A multicopter's battery slides forward over a 2 mm floor plate and must latch by itself. The bolt that does this moves up and down in a channel of the battery's end cover, 8.6 mm long and 20.4 mm wide, which reaches from 3 to 40.5 mm above the floor's top. The floor has a slot 4.6 mm long and 22 mm wide; its rear edge lies 0.2 mm ahead of the channel's rear wall, and the floor ends 3.1 mm behind it. A spring of 4 mm outside diameter, 9 mm long when fitted, presses from a seat 44.5 mm above the floor. A thumb knob is fixed from the rear by a 2.9 mm tapping screw, 28 mm above the floor, and lifts the bolt 3 mm. Foam pushes the 1.5 kg battery rearward with 20 N. Make 120 a year.

When the battery goes in, the bolt must climb onto the floor's rear edge unaided. Its nose is therefore bevelled at 25° on the front side, from 0.8 mm above the floor's top to 1.8 mm below it. The rear face is upright, so the foam's push can't lift it out of the slot. The 3 mm stroke frees the 1.8 mm bite with 1.2 to spare.

The body is a plain block, 8.2 x 20 mm, with 0.2 mm of play all round in its channel. Its bite bears on 20 x 1.8 = 36 mm². At ten times the battery's weight plus the foam, 167 N, that is under 5 MPa, so nylon is enough, and it slides without grease.

I print it in PA12 powder. A shallow seat in the top centres the spring, and a 2.3 mm pilot hole takes the knob's screw.

The part in FreeCAD (millimetres):

```python
"""Battery bolt. x points to the rear, and the floor's top lies at z = -44."""

import math
import FreeCAD as App
import Part
from FreeCAD import Vector

PILOT = {2.2: 1.7, 2.9: 2.3}  # for tapping screws in nylon
FLOOR_Z = -44
CATCH_X = 80.6
CATCH_SLOT = (4.6, 22)
SPRING_SEAT = 1.5
SPRING_HOLE = 4.4
BOLT_X = (74.7, CATCH_X + CATCH_SLOT[0] / 2)
BOLT_Y = 10
BOLT_Z = (-40, -7)
BOLT_PLAY = 0.2
BOLT_BEVEL, BOLT_BITE, BOLT_RISE, BOLT_TIP = 25, 1.8, 0.8, 0.5  # its nose's angle, from below to above the floor's top, and the flat at its tip
KNOB_Z = -16
X = Vector(1, 0, 0)
Z = Vector(0, 0, 1)

(front, back), tip = BOLT_X, FLOOR_Z - BOLT_BITE
nose = back - BOLT_TIP - (BOLT_BITE + BOLT_RISE) / math.tan(math.radians(BOLT_BEVEL))

# the blade's nose is bevelled, so that it rides up onto the floor
points = [(front, BOLT_Z[1]), (front, BOLT_Z[0]), (nose, BOLT_Z[0]), (nose, FLOOR_Z + BOLT_RISE), (back - BOLT_TIP, tip), (back, tip), (back, BOLT_Z[1])]
profile = Part.makePolygon([Vector(x, -BOLT_Y, z) for x, z in points + points[:1]])
bolt = Part.Face(profile).extrude(Vector(0, 2 * BOLT_Y, 0))

spring_hole = Part.makeCylinder((SPRING_HOLE + BOLT_PLAY) / 2, SPRING_SEAT, Vector(sum(BOLT_X) / 2, 0, BOLT_Z[1]), -Z)
knob_hole = Part.makeCylinder(PILOT[2.9] / 2, back - front, Vector(back, 0, KNOB_Z), -X)

result = bolt.cut(spring_hole).cut(knob_hole)
Part.show(result)
```
